Each rack case has two of these walls across it, one behind the front panel and one between card bay and motherboard bay. The same piece must do both jobs, so 6,000 are needed a year. Datum: middle of the lower edge, on the face toward the front; mm.

- The sides are 426 apart. M3 screws come through them 8 behind the front face, at z 10.5 and 106.
- Three 120 mm fans, 25 or 38 deep, sit behind the wall on 105 mm hole squares; their screws go in from the front.
- In the front place a rail's edge stands 52 behind the front face, and a 38 mm fan must drop in between.
- Height available: 131.
- Cards may stand just ahead of the wall, so screw heads should sink in.
- Loose cables must stay out of the blades, yet fan and riser leads must get through.
- Air: 26 l/s for each fan.

At 6,000 a year a turret punch press pays, and it can form the screw seats as it pierces the grilles. A progressive die for a blank some 450 mm long would need far larger numbers to earn its cost. Four bends on the brake finish the wall. The sheet is 1 mm galvanised DX51D.

The wall is 130 high and 425.6 long, 0.2 mm clear a side. Fans sit at 144.5 mm pitch, which leaves 24.5 between them for two upright cable slots of 70 × 20. A narrower slot for plugs sits above one of them.

Each grille is 118 mm across with a closed 39 mm hub, where a fan moves no air. Bars 2 mm wide at 10 mm pitch leave 8 mm gaps, so a cable lying across them stays out of the blades. The twelve seats are pressed 1.2 mm toward the fan, so screw heads sink by that much.

The top lip is 13 deep, leaving 39 mm to the rail for a 38 mm fan. Side flanges of 15 carry drawn M3 collars.

The part in FreeCAD (millimetres):

```python
"""Fan wall. Origin: middle of the lower edge of the face that looks to the front."""

import math

import FreeCAD as App
import Part
from FreeCAD import Vector

WIDTH = 428
T, R = 1, 1  # sheet and inside bend radius
BEND = R + T
FIT = 0.2  # a side, between bent pieces that nest; their screws draw the sides up
INSIDE = WIDTH / 2 - T
SPAN = INSIDE - FIT  # half the length of what stands between the sides
FLANGE = 15
FLANGE_SCREW = 8
COLLAR_H = 1.1
TAP_D = 3
WALL_H, WALL_LIP, FAN_Z, FAN_PITCH, FAN_HOLES = 130, 13, 63, 144.5, 105
GRILLE_D, HUB_D, GRILLE_BAR, GRILLE_PITCH, GRILLE_BARS = 118, 39, 2, 10, 11
DIMPLE_D, DIMPLE_H, DIMPLE_HOLE = 8, 1.2, 5
CABLE_SLOT, CABLE_SLOT_Z, PLUG_SLOT, PLUG_SLOT_Z = (70, 20), 44, (6.5, 19), 98.5
WALL_SCREW_Z, TIE_X = (10.5, 106), (-189, -80, 80, 189)

X, Z = Vector(1, 0, 0), Vector(0, 0, 1)
BACKWARD = Vector(0, -1, 0)  # from the front face into the sheet


def grid(dx, dy, nx, ny, at=(0, 0)):
    return [(at[0] + (i - (nx - 1) / 2) * dx, at[1] + (j - (ny - 1) / 2) * dy) for j in range(ny) for i in range(nx)]


WALL_TAPS = [(-FLANGE_SCREW, z) for z in WALL_SCREW_Z]
TIE_TAPS = [(x, -FLANGE_SCREW) for x in TIE_X]
FANS = grid(FAN_PITCH, 0, 3, 1, (0, FAN_Z))
FAN_SCREWS = [spot for fan in FANS for spot in grid(FAN_HOLES, FAN_HOLES, 2, 2, fan)]


def flange(corner, back, out, width, height):
    """A flange with its bend. corner: middle of the outside corner line; back: toward the sheet that it is bent from."""
    normal = back.cross(out)
    start = corner - normal * (width / 2)
    outer = BEND - BEND * math.sqrt(0.5)
    inner = BEND - R * math.sqrt(0.5)

    def at(u, v):
        return start + back * u + out * v

    profile = [
        Part.Arc(at(BEND, 0), at(outer, outer), at(0, BEND)),
        Part.LineSegment(at(0, BEND), at(0, height)),
        Part.LineSegment(at(0, height), at(T, height)),
        Part.LineSegment(at(T, height), at(T, BEND)),
        Part.Arc(at(T, BEND), at(inner, inner), at(BEND, T)),
        Part.LineSegment(at(BEND, T), at(BEND, 0)),
    ]
    return Part.Face(Part.Wire([c.toShape() for c in profile])).extrude(normal * width)


def emboss(body, spots, d, h):
    """Raises round dimples by h, with walls at 45 degrees."""
    for y in (-T, 0):
        humps = [Part.makeCone(d / 2 + h, d / 2, h, Vector(x, y, z), BACKWARD) for x, z in spots]
        body = body.fuse(humps) if y else body.cut(humps)
    return body


def sheet_block(width, height, x=0, z=0):
    """A block as thick as the sheet, centred on x and z."""
    return Part.makeBox(width, T, height, Vector(x - width / 2, -T, z - height / 2))


def round_corners(solid, radius):
    """Fillets the edges that run through the sheet."""
    edges = [e for e in solid.Edges if abs(e.tangentAt(e.FirstParameter).y) > 0.99]
    return solid.makeFillet(radius, edges)


def fan_grille():
    reach = GRILLE_D + 2 * T  # the bars run out past the rim
    bars = [sheet_block(GRILLE_BAR, reach)]
    bars += [sheet_block(reach, GRILLE_BAR, x, z) for x, z in grid(1, GRILLE_PITCH, 1, GRILLE_BARS)]
    hub = Part.makeCylinder(HUB_D / 2, T, Vector(0, 0, 0), BACKWARD)
    openings = Part.makeCylinder(GRILLE_D / 2, T, Vector(0, 0, 0), BACKWARD).cut(hub).cut(bars)
    return Part.makeCompound([round_corners(s, T / 2) for s in openings.Solids])


def cable_slot():
    r = CABLE_SLOT[1] / 2
    h = CABLE_SLOT[0] / 2 - r
    outline = [
        Part.Arc(Vector(r, 0, h), Vector(0, 0, h + r), Vector(-r, 0, h)),
        Part.LineSegment(Vector(-r, 0, h), Vector(-r, 0, -h)),
        Part.Arc(Vector(-r, 0, -h), Vector(0, 0, -h - r), Vector(r, 0, -h)),
        Part.LineSegment(Vector(r, 0, -h), Vector(r, 0, h)),
    ]
    return Part.Face(Part.Wire([c.toShape() for c in outline])).extrude(BACKWARD * T)


length, height = 2 * (SPAN - BEND), WALL_H - 2 * BEND

grille = fan_grille()
slot = cable_slot()
cutouts = [s for x, z in FANS for s in grille.translated(Vector(x, 0, z)).Solids]
cutouts += [slot.translated(Vector(x, 0, z)) for x, z in grid(FAN_PITCH, 0, 2, 1, (0, CABLE_SLOT_Z))]
cutouts.append(round_corners(sheet_block(*PLUG_SLOT, -FAN_PITCH / 2, PLUG_SLOT_Z), T / 2))

flanges = [
    flange(Vector(0, 0, 0), Z, BACKWARD, length, FLANGE),
    flange(Vector(0, 0, WALL_H), -Z, BACKWARD, length, WALL_LIP),
]
for s in (-1, 1):
    flanges.append(flange(Vector(s * SPAN, 0, WALL_H / 2), X * -s, BACKWARD, height, FLANGE))

wall = sheet_block(length, height, 0, WALL_H / 2).cut(cutouts).fuse(flanges)

wall = emboss(wall, FAN_SCREWS, DIMPLE_D, DIMPLE_H)
wall = wall.cut(
    [Part.makeCylinder(DIMPLE_HOLE / 2, 2 * (T + DIMPLE_H), Vector(x, 0, z), BACKWARD) for x, z in FAN_SCREWS]
)

# Tapped collars, drawn out of the sheet's far face.
collars = [
    Part.makeCylinder((TAP_D + T) / 2, COLLAR_H, Vector(s * (SPAN - T), y, z), X * -s)
    for s in (-1, 1)
    for y, z in WALL_TAPS
]
collars += [Part.makeCylinder((TAP_D + T) / 2, COLLAR_H, Vector(x, y, T)) for x, y in TIE_TAPS]
taps = [Part.makeCylinder(TAP_D / 2, WIDTH, Vector(-WIDTH / 2, y, z), X) for y, z in WALL_TAPS]
taps += [Part.makeCylinder(TAP_D / 2, T + COLLAR_H, Vector(x, y, 0)) for x, y in TIE_TAPS]
wall = wall.fuse(collars).cut(taps)

result = wall.removeSplitter()
Part.show(result)
```
